At the lower end of a telescopic mast's outer stage, two steel channels must be tied together while the next stage slides through between them. From the mast's centre line, with x outward, each channel's end covers x = ±40 and y = 166 to 211, one on either side. The passing stage measures 80 mm in x and 286 mm in y. A roller can push one channel outward with 7 kN. At the top of the lift this part also stops the stage against the lower end of a fixed column, whose web lies at x = -62 to -56 and whose flanges lie at y = ±219 to 225; expect 10 kN if the limit switch fails. A sheave housing passes at x = -65. Twenty a year.

A closed ring ties the channels on both sides of the passing stage; an open bracket would bend. I cut it from 10 mm S355 and weld it across the channels' ends.

The opening is 90 × 296 mm, 5 mm clear of the stage all round. That leaves strips of 16 mm on the inner side and 20 mm on the outer. In tension, 7000 N over 36 × 10 mm is 19 MPa.

The outline is 126 × 464 mm. It ends at x = -61, which catches 5 of the web's 6 mm and stays 4 mm off the sheave housing. At y = ±232 it reaches right under the column's flanges. They are only 8 mm from the channels, so the stop force hardly bends the plate. The outer edges are ground to 0.5 mm.

CAD program (build123d, mm):

```python
"""Outer collar."""

from build123d import *

EDGE = 0.5  # lead-in chamfer and edge break
COLUMN_W = 450
COLUMN_T = 6
COLUMN_IN = COLUMN_W / 2 - COLUMN_T
TRACK_W = 80
TRACK_D = 45
TRACK_T = 5
GUIDE_GAP = 48
BLOCK_T = 15
OUTER_BACK = COLUMN_IN - GUIDE_GAP - TRACK_T
MIDDLE_BACK = OUTER_BACK - BLOCK_T - GUIDE_GAP - TRACK_T
COLLAR_T, COLLAR_IN, COLLAR_OUT, COLLAR_GAP = 10, 61, 65, 5
OUTER_COLLAR_W = 464


def rims(plate):
    """The outlines of a flat plate's two faces."""
    faces = plate.faces().sort_by(Axis.Z)
    return faces[0].outer_wire().edges() + faces[-1].outer_wire().edges()


def outline(points, radius=0):
    """A closed sketch through the points, which faces up."""
    turning = sum(a[0] * b[1] - a[1] * b[0] for a, b in zip(points, [*points[1:], points[0]]))
    with BuildSketch() as sketch:
        Polygon(*(points if turning > 0 else points[::-1]), align=None)
        if radius:
            fillet(sketch.vertices(), radius)
    return sketch.sketch


def oblong(x0, x1, y0, y1, radius=0):
    return outline([(x0, y0), (x1, y0), (x1, y1), (x0, y1)], radius)


def centred(width, height, radius=0):
    return oblong(-width / 2, width / 2, -height / 2, height / 2, radius)


def collar_body(width, passing, dressed):
    """A closed ring that ties the two tracks, round the stage that passes through it."""
    blank = extrude(oblong(-COLLAR_IN, COLLAR_OUT, -width / 2, width / 2, 5), COLLAR_T)
    if dressed:
        chamfer(rims(blank), EDGE)
    extrude(centred(TRACK_W + 2 * COLLAR_GAP, passing + 2 * COLLAR_GAP, 5), COLLAR_T, mode=Mode.SUBTRACT)


dressed = True

with BuildPart() as collar:
    collar_body(OUTER_COLLAR_W, 2 * (MIDDLE_BACK + TRACK_D), dressed)

result = collar.part
```
